Where two 16 mm tubes of the camera frame meet at a right angle, a pair of flat plates sandwiches the clamps that grip them. There are three such corners in an aircraft, so 1,200 plates a year, all alike please.

Put the origin on the axis of the through tube, which runs along y. Its two clamps lie at y = ±13, with M3 screws at x = ±13. The branch tube runs along x and starts at x = 11. Its clamps lie at x = 22 and x = 36, with screws at y = ±13. All clamps are 25 mm high. Shoulder screws, 4 mm in diameter, may cross the tubes at (0, 0) and (29, 0).

The worst corner takes 5.1 N m at 2 g, bending the right angle open in the plane of the plates, shared by the pair.

Each plate takes half of 5.1 N m, in its own plane, where a sheet is stiffest. The weakest section runs through the screws at x = 13, where the lightening slot is widest. In 2 mm sheet its section modulus is about 230 mm³, so 2.55 N m gives some 11 MPa. Phenolic laminate carries that, and routing suits a flat part with only holes and a slot.

The outline follows the eight screws with a 4 mm rim, 57 × 34 mm, with 4 mm corners. The slot, 16 × 12 mm, sits between the two shoulder-screw holes and leaves 4.4 mm to each.

Every plate gets both 4.2 mm holes, although some corners use only one. The pattern is symmetrical about x, so the same plate fits either side of the sandwich. That leaves one part for all six places.

The model, in CadQuery:

```python
"""Corner plate, drawn from z = 0 up. In place, its inner face lies 12.5 mm above or below the axes of the tubes."""

import cadquery as cq

M3_CLEAR = 3.4
CLAMP_PITCH = 26  # between the two screws
CLAMP_SCREWS = (-CLAMP_PITCH / 2, CLAMP_PITCH / 2)
PLATE_RIM = 4  # beyond the last screw
CAGE_T = 2
LOCK_D = 4  # they are shoulder screws, which seat without bending the plates
LOCK_HOLE = LOCK_D + 0.2
BRANCH_CLAMPS = (22, 36)
BRANCH_LOCK = sum(BRANCH_CLAMPS) / 2

screws = [(x, y) for x in CLAMP_SCREWS + BRANCH_CLAMPS for y in CLAMP_SCREWS]

(x0, x1), (y0, y1) = [(min(c), max(c)) for c in zip(*screws)]
plate = (
    cq.Workplane("XY")
    .moveTo((x0 + x1) / 2, (y0 + y1) / 2)
    .rect(x1 - x0 + 2 * PLATE_RIM, y1 - y0 + 2 * PLATE_RIM)
    .extrude(CAGE_T)
    .edges("|Z")
    .fillet(PLATE_RIM)
    .faces(">Z")
    .workplane(origin=(0, 0, 0))
    .pushPoints([(BRANCH_LOCK / 2, 0)])
    .slot2D(16, 12)
    .cutThruAll()
    .pushPoints(screws)
    .hole(M3_CLEAR)
    .pushPoints([(0, 0), (BRANCH_LOCK, 0)])
    .hole(LOCK_HOLE)
)

result = plate
```
